Design the sheet for a servo motor's stator core. The stack is 30 mm high and has twelve teeth, one of them at 0°.

Inside it turns a ten-pole magnet rotor, 19.05 mm in diameter, at 3,000 rpm rated and 5,000 at most. Keep at least 0.3 mm of running gap. Outside, the stack sits in a 38.00 mm aluminium bore, which must grip it against 0.95 Nm and take its heat, also when hot.

A needle winds 72 turns of 0.35 mm wire (over enamel) round each tooth, from radius 11.05 to 16.9, on a 0.2 mm liner. It enters through the slot's opening, and needs a 0.9 mm lane between neighbouring coils. The sheets are joined by seams along the outside before winding, and nothing may stand out beyond the bore there. At 60 sheets a motor, we use 3.6 million a year.

Five pole pairs at 50 turns a second make the field alternate at 250 Hz, so the core has to be thin insulated sheet: M400-50A, 0.5 mm thick. At 3.6 million a year it comes from a progressive die.

The outside is 38.08 mm, which gives 0.08 mm of shrink in the bore. The inside is 19.7 mm, for a gap of 0.325 mm.

Teeth are 2.6 mm wide. Each tooth's flux splits two ways behind the slot, so the back iron needs about half of that. It is 1.2 mm at its thinnest, in the middle of the slot. The slot's floor is flat beside each tooth, at 17.2 mm, which leaves the coil its room to 16.9 mm with the liner.

The tooth tips are 0.6 mm thick at their edges and leave a 1.4 mm mouth for the needle. Twelve notches of 0.5 mm radius lie behind the teeth, where the iron is thickest, and keep the weld seams below the surface.

CAD program (CadQuery, mm):

```python
"""Lamination."""

from math import cos, radians, sin, tan
import cadquery as cq

SHRINK_FIT = 0.08
BORE_D = 38
SLOTS = 12
SHEET_T = 0.5
SLOT_HALF = 180 / SLOTS
STATOR_BORE, TOOTH_W, TOOTH_NECK, TOOTH_TIP, SLOT_FLOOR, SLOT_MOUTH, WELD_NOTCH_R = 19.7, 2.6, 10.75, 10.25, 17.2, 1.4, 0.5


def slant(length, angle):
    return length * tan(radians(angle))


def beside(r, angle, across):
    """The point at radius r on that ray, moved square to it."""
    return (r * cos(radians(angle)) - across * sin(radians(angle)), r * sin(radians(angle)) + across * cos(radians(angle)))


def on_slot_side(x, gap):
    """How far from a tooth's middle a point lies that keeps this gap from the middle of the slot."""
    return slant(x, SLOT_HALF) - gap / cos(radians(SLOT_HALF))


def slot_points(mouth=SLOT_MOUTH):
    """One slot, about the ray at SLOT_HALF."""
    inside = STATOR_BORE / 2 - 1
    half = [(inside, on_slot_side(inside, mouth / 2)), (TOOTH_TIP, on_slot_side(TOOTH_TIP, mouth / 2)), (TOOTH_NECK, TOOTH_W / 2), (SLOT_FLOOR, TOOTH_W / 2)]
    return [*half, (SLOT_FLOOR, on_slot_side(SLOT_FLOOR, 0)), *[beside(x, 2 * SLOT_HALF, -y) for x, y in reversed(half)]]


slot = cq.Workplane("XY").polyline(slot_points()).close().extrude(SHEET_T).val()
slots = cq.Workplane("XY").polarArray(0, 0, 360, SLOTS).eachpoint(lambda loc: slot.moved(loc))

sheet = (
    cq.Workplane("XY")
    .circle((BORE_D + SHRINK_FIT) / 2)
    .circle(STATOR_BORE / 2)
    .extrude(SHEET_T)
    .cut(slots)
    .polarArray(BORE_D / 2, 0, 360, SLOTS)
    .circle(WELD_NOTCH_R)
    .cutThruAll()
)

result = sheet
```
